- Joins a fire hose coupling to the inlet of a robot's water cannon.
- Datum: the outer face of a gasket that lies on the inlet port, 84 mm outside, 71.8 mm inside and 1.2 mm thick when squeezed.
- Port: M74 x 1.5 inside thread, 20 mm deep from the port's own face.
- Coupling: G 2 1/2 inside thread (75.184 mm, pitch 2.309 mm), 20 mm long. Its body is 84 mm across at the thread.
- Water: 20 L/s at 8 bar, in some uses 40 L/s.
- The hose pulls with 250 N as the robot drags it.
- It must be tightened and removed with a spanner.
- Outdoors, wet. One per robot, 100 a year.

Two different threads of nearly the same size have to meet in one short pipe with a wide bore. I turn it from 6061-T6 and anodise it.

The bore is 60 mm. At the relief beside each thread 5.8 mm of wall remains. Pressure pulls with 0.8 × π/4 × 75² = 3.5 kN over 1,200 mm², only 3 MPa, so the hose's pull hardly matters. At 20 L/s the water moves at 7 m/s; at 40 L/s it reaches 14 m/s, and the pressure loss there needs a test.

The port end is 18 mm long and stays short of the thread's bottom. The hose end has 21 mm of thread for the coupling's 20. Between them a hexagon, 85 mm across flats and 20 mm long, takes the spanner. Its end face squeezes the gasket.

The flats are 85 mm apart because that is a metric spanner size. A hexagon of 82 mm would fit none: a spanner of 80 mm doesn't go on, and one of 85 mm would have 3 mm of play and round the soft corners. At 85 mm the end face also covers the whole 84 mm gasket, which would stick out by 1 mm at each flat of the smaller one. The corners are turned down to 92 mm, which leaves each flat 35 mm wide.

The model, in CadQuery:

```python
"""Inlet nipple."""

import math
import cadquery as cq

PORT_D = 74
HOSE_D = 75.184


def half(profile):
    """Half the section of a round piece, as (radius, z)."""
    return cq.Workplane("XZ").polyline(profile).close()


def male_port(z, length, sign=1):
    """A port thread that runs from its tip to a shoulder at z, with its relief."""
    return [
        (PORT_D / 2 - 1.2, z - sign * length),
        (PORT_D / 2, z - sign * (length - 1.2)),
        (PORT_D / 2, z - sign * 3),
        (PORT_D / 2 - 1.2, z - sign * 3),
        (PORT_D / 2 - 1.2, z),
    ]


NIPPLE_AF = 85  # a metric spanner size, and wider than the gasket
NIPPLE_HEX = 20
PORT_THREAD = 18
HOSE_THREAD = (NIPPLE_HEX + 5, NIPPLE_HEX + 26)
INLET_NIPPLE = [
    (30, -PORT_THREAD + 0.5),
    (30.5, -PORT_THREAD),
    *male_port(0, PORT_THREAD),
    (46 - 3, 0),
    (46, 3),
    (46, NIPPLE_HEX - 3),
    (46 - 3, NIPPLE_HEX),
    (35.8, NIPPLE_HEX),
    (35.8, HOSE_THREAD[0]),
    (HOSE_D / 2, HOSE_THREAD[0]),
    (HOSE_D / 2, HOSE_THREAD[1] - 1.6),
    (HOSE_D / 2 - 1.6, HOSE_THREAD[1]),
    (30.5, HOSE_THREAD[1]),
    (30, HOSE_THREAD[1] - 0.5),
]

nipple = half(INLET_NIPPLE).revolve(360, (0, 0, 0), (0, 1, 0))
around_hex = (
    cq.Workplane("XY")
    .circle(NIPPLE_AF)
    .polygon(6, NIPPLE_AF / math.cos(math.pi / 6))
    .extrude(NIPPLE_HEX)
)

result = nipple.cut(around_hex)
```
